- Job: joins the front feet and front castors of a rolling machine pedestal to its welded frame.
- Datum: the plate's centre; x to the rear, y across.
- Above: two 40 mm square steel tubes run along x at y = ±185 and are welded on.
- Around: sheet skins, also welded on, have their inner faces at y = ±258.5 and x = −53.5. The rear is open.
- Levelling feet: M14 stems at x = 36, y = ±235, locked by a nut from below.
- Castors: centred at x = −17, y = ±150, each on four M6 × 20 screws in a 48 mm square. The screws enter from below, through a 64 mm square pad welded to this part, and use 12 mm of their length before they reach it.
- Load: up to 1.4 kN on one foot.
- Indoor use; coated with the frame.
- 200 a year.

The feet stand outside the frame tubes, so this part works as a short cantilever: 235 − 205 = 30 mm from stem to tube. In 12 mm S235, counting only 50 mm of the width, 1.4 kN gives 1,400 × 30/(50 × 12²/6) = 35 MPa.

The threads also need that thickness. An M14 stem gets six turns, and the castor screws still have 8 mm to bite on. Tapping the plate saves loose nuts above it, where the skins would hide them.

The outline is a plain rectangle, 107 × 517 mm, that fills the space between the side skins and gives them an edge to be welded to. It is laser cut, then drilled and tapped. The corners are rounded 3 mm, and the edges are broken because hands reach under here to turn the feet.

The model, in build123d:

```python
"""Toe plate. Origin in the middle of its underside, z up."""

import math
from build123d import *

SKIN = 1.5  # sheet of the pedestal's skins
PLATE_T = 12
PED_TOE = -443
PED_W = 520
PED_INSIDE = PED_W - 2 * SKIN
FOOT_PLATE_W = 107
TOE_PLATE_X = PED_TOE + SKIN + FOOT_PLATE_W / 2
FOOT_X = (-352, 346)
FOOT_Y = 235
FOOT_M = 14
CASTOR_X = (-405, 329)
CASTOR_Y = 150
CASTOR_HOLES = 48
UP = (0, 0, 1)
RIGHT = (1, 0, 0)
FAR = (0, 1, 0)
LOW = (Align.CENTER, Align.CENTER, Align.MIN)
CUT = Mode.SUBTRACT
AXIS = [(0, 0)]


def corners(width, height, centre=(0, 0)):
    return [(centre[0] + a * width / 2, centre[1] + b * height / 2) for a in (-1, 1) for b in (-1, 1)]


def level(points, z, x=0, y=0):
    """Points of a plan, at height z and moved by x and y."""
    return [(px + x, py + y, z) for px, py in points]


def outline(*points):
    """A closed sketch through the points; a third number rounds that corner."""
    with BuildSketch() as sketch:
        Polygon(*[p[:2] for p in points], align=None)
        for x, y, r in [p for p in points if len(p) > 2 and p[2]]:
            fillet(min(sketch.vertices(), key=lambda v: math.hypot(v.X - x, v.Y - y)), r)
    return sketch.sketch


def panel(x0, x1, y0, y1, r=0):
    return outline((x0, y0, r), (x1, y0, r), (x1, y1, r), (x0, y1, r))


def laid(sketch, axis, at):
    """A sketch laid square to an axis: it reads (x, y) along z, (x, z) along y and (y, z) along x."""
    return {"z": Plane.XY.offset(at), "y": Plane.XZ.offset(-at), "x": Plane.YZ.offset(at)}[axis] * sketch


def prism(sketch, axis, start, end, mode=Mode.ADD):
    extrude(laid(sketch, axis, start), end - start, dir={"z": UP, "y": FAR, "x": RIGHT}[axis], mode=mode)


def bar(d, z0, z1, at=AXIS, mode=Mode.ADD):
    with Locations(*level(at, z0)):
        Cylinder(d / 2, z1 - z0, align=LOW, mode=mode)


def bore(d, z0, z1, at=AXIS):
    bar(d, z0, z1, at, CUT)


def castor_screws(x):
    return [p for side in (-1, 1) for p in corners(CASTOR_HOLES, CASTOR_HOLES, (x, side * CASTOR_Y))]


foot_x = FOOT_X[0] - TOE_PLATE_X
castor_x = CASTOR_X[0] - TOE_PLATE_X

with BuildPart() as plate:
    prism(panel(-FOOT_PLATE_W / 2, FOOT_PLATE_W / 2, -PED_INSIDE / 2, PED_INSIDE / 2, 3), "z", 0, PLATE_T)
    bore(FOOT_M, 0, PLATE_T, [(foot_x, side * FOOT_Y) for side in (-1, 1)])
    bore(6, 0, PLATE_T, castor_screws(castor_x))

result = plate.part
```
